- Spans a drone's frame between its two batteries, ties the sides together and carries the turning catch that holds both batteries down.
- Datum: the beam's centre. Side plates at x ±120.7 mm, each with two M6 bolts at z ±10 mm.
- The catch lies flat on top, 19 mm above the datum. It turns on an M5 shoulder screw at x = 0.
- A 4 mm lock pin in the catch, 22 mm from the pivot, must find a hole at each half turn. It reaches 3.7 mm below the catch.
- Free width between the battery bays: 78 mm.
- Each battery can pull up on the catch with 134 N.
- Outdoors, 100 a year.

The beam is a straight tie with holes, so it is sawn from 19.05 × 38.1 mm 6061 bar to 241.4 mm and drilled. The bar stands on edge: its height puts the two M6 threads 20 mm apart in each end, 15 mm deep, so the ends can't turn.

The top has an M5 thread in the middle for the pivot, and two 4.2 mm holes 22 mm either side for the lock pin. Blind holes 4.5 mm deep would take the pin, but they would open upward and have no drain: outdoors they would catch rain and grit, and ice or dirt in them could keep the pin from locking. So both are drilled on into the cross holes beneath, 11 mm deep in all. The roof of a cross hole slopes there: the drill is fully through at 10.5 mm, and the shortest side of the hole still has 7.5 mm of wall for the pin's 3.7 mm.

The load is small. With both batteries pulling, the first cross hole sees 134 N × 92 mm = 12.3 N m over 3,300 mm³, about 4 MPa, and it stays near that where a lock pin hole breaks in. Six 25 mm holes at 29 mm pitch therefore take out weight. The hole at the centre is left out, which keeps solid metal under the pivot.

The part in CadQuery (millimetres):

```python
"""Catch beam."""

import cadquery as cq

PITCH = {3: 0.5, 4: 0.7, 5: 0.8, 6: 1, 8: 1.25}
CORE = {3: 2.5, 4: 3.3, 5: 4.2, 6: 5, 8: 6.8}
RAIL_W = 25.4
RAIL_OUT = 148
RAIL_IN = RAIL_OUT - RAIL_W
SHEET = 1.9
CAGE_X = RAIL_IN - SHEET
BEAM_W = 19.05
BEAM_H = 38.1
BEAM_BOLT = 10
BEAM_HOLE = 25
BEAM_PITCH = 29
LOCK_X = 22
LOCK_HOLE = 4.2
LOCK_DEPTH = 11  # right through into the cross holes
SIDES = (-1, 1)


def bore(body, face, points, d, depth=None):
    return (
        body.faces(face)
        .workplane(origin=(0, 0, 0))
        .pushPoints(points)
        .hole(d, depth)
    )


def tapped(body, face, points, d, depth):
    """A blind thread with its core hole."""
    body = bore(body, face, points, d, depth)
    return bore(body, face, points, CORE[d], depth + 3 * PITCH[d])


def cross_beam():
    beam = cq.Workplane("XY").box(2 * CAGE_X, BEAM_W, BEAM_H)
    for end in ("<X", ">X"):
        beam = tapped(beam, end, [(0, j * BEAM_BOLT) for j in SIDES], 6, 15)
    cross_holes = [(k * BEAM_PITCH, 0) for k in (-3, -2, -1, 1, 2, 3)]
    return bore(beam, "<Y", cross_holes, BEAM_HOLE)


beam = tapped(cross_beam(), ">Z", [(0, 0)], 5, 10)
# the lock pin's holes drain through the cross holes
beam = bore(beam, ">Z", [(k * LOCK_X, 0) for k in SIDES], LOCK_HOLE, LOCK_DEPTH)

result = beam
```
